- Purpose: the body of a rack that stores seven diamond bits behind a stone saw, and catches what drips from them.
- Datum: middle of its underside.
- It stands on two steel plates, each 110 x 190 mm, centred 260 mm left and right. Each has M8 threads 75 mm ahead of and behind the centre line.
- A bridge with the bits, 786 mm long and 100 mm wide, spans the inside from end wall to end wall. Its top is 135 mm up.
- A splash screen wraps round the outside of both ends and the back, from 75 mm up.
- Bits weigh 0.45 kg each and come in wet.
- 25 a year.

The load is only some 3 kg of bits, so thin sheet is enough; the folds provide the stiffness. The tray is 790 x 300 mm outside and 135 mm deep. Its end walls meet the bridge's ends, and its rim is level with the bridge's top.

It is one blank of 2 mm DC01, laser-cut with all its holes and folded up on four sides. The corners are notched 6 mm so that neighbouring folds don't collide. Notches of that width up to the rim would leave a slit 5.7 mm wide at each corner, and water would run out there as well as at the drain. So each wall runs on 3 mm further at both ends above its fold, which narrows the slits to 1.4 mm; any more would run into the screen's bends at the back. The corners are welded tight down to the floor, where the weld also fills the hole between the folds, up to 5.7 mm wide. This comes first, as the screen covers the back corners, and their beads are dressed flush for it. Bridge and screen are welded on, and the whole is powder-coated.

Four 9 mm holes match the threads in the supports. A 22 mm drain lies 110 mm behind the middle, clear of the bridge, where it can be seen and cleaned.

CAD program (FreeCAD, mm):

```python
"""Tool tray."""

import math
import FreeCAD as App
import Part
from FreeCAD import Vector

SIDES = (1, -1)
SKIN = 2
SKIN_BEND = 3
TOOL_RACK = (790, 300, 135)
RACK_LEG_SPREAD = 260
CLEARANCE = {3: 3.4, 5: 5.5, 6: 6.6, 8: 9, 10: 11, 12: 13.5, 16: 17.5}


def folded(y, height, x, thickness=SKIN, radius=SKIN_BEND):
    """A sheet folded up at -y and y, running from -x to x."""
    outer = radius + thickness

    def point(v, w):
        return Vector(-x, v, w)

    def bend(s, r):
        v, w = s * (y - outer), outer
        k = r * math.sqrt(0.5)
        return [point(v + s * r, w), point(v + s * k, w - k), point(v, w - r)]

    outside = [bend(-1, outer), bend(1, outer)[::-1]]
    inside = [bend(1, radius), bend(-1, radius)[::-1]]
    ends = [point(y, height), point(y - thickness, height)]
    last = [point(-y + thickness, height), point(-y, height)]

    edges = []
    start = last[-1]
    for bends, tips in ((outside, ends), (inside, last)):
        for arc in bends:
            edges.append(Part.LineSegment(start, arc[0]).toShape())
            edges.append(Part.Arc(*arc).toShape())
            start = arc[-1]
        for tip in tips:
            edges.append(Part.LineSegment(start, tip).toShape())
            start = tip
    return Part.Face(Part.Wire(edges)).extrude(Vector(2 * x, 0, 0))


def block(x0, x1, y0, y1, z0, z1):
    return Part.makeBox(x1 - x0, y1 - y0, z1 - z0, Vector(x0, y0, z0))


x, y, height = TOOL_RACK[0] / 2, TOOL_RACK[1] / 2, TOOL_RACK[2]
relief = SKIN + SKIN_BEND + 1
fold, run_on = SKIN + SKIN_BEND, 3  # height of a fold, and how far a wall runs into the notches above it

tray = folded(y, height, x - relief)
parts = [folded(x, height, y - relief).rotated(Vector(0, 0, 0), Vector(0, 0, 1), 90)]
for s in SIDES:  # the walls run on, so that the corners can be welded tight
    along_x, along_y = x - relief + run_on, y - relief + run_on
    y0, y1 = sorted((s * y, s * (y - SKIN)))
    x0, x1 = sorted((s * x, s * (x - SKIN)))
    parts.append(block(-along_x, along_x, y0, y1, fold, height))
    parts.append(block(x0, x1, -along_y, along_y, fold, height))
tray = tray.multiFuse(parts).removeSplitter()

holes = [
    Part.makeCylinder(CLEARANCE[8] / 2, SKIN, Vector(s * RACK_LEG_SPREAD, t * 75, 0))
    for s in SIDES
    for t in SIDES
]
holes.append(Part.makeCylinder(22 / 2, SKIN, Vector(0, 110, 0)))  # drain
tray = tray.cut(holes)

result = tray
Part.show(result)
```
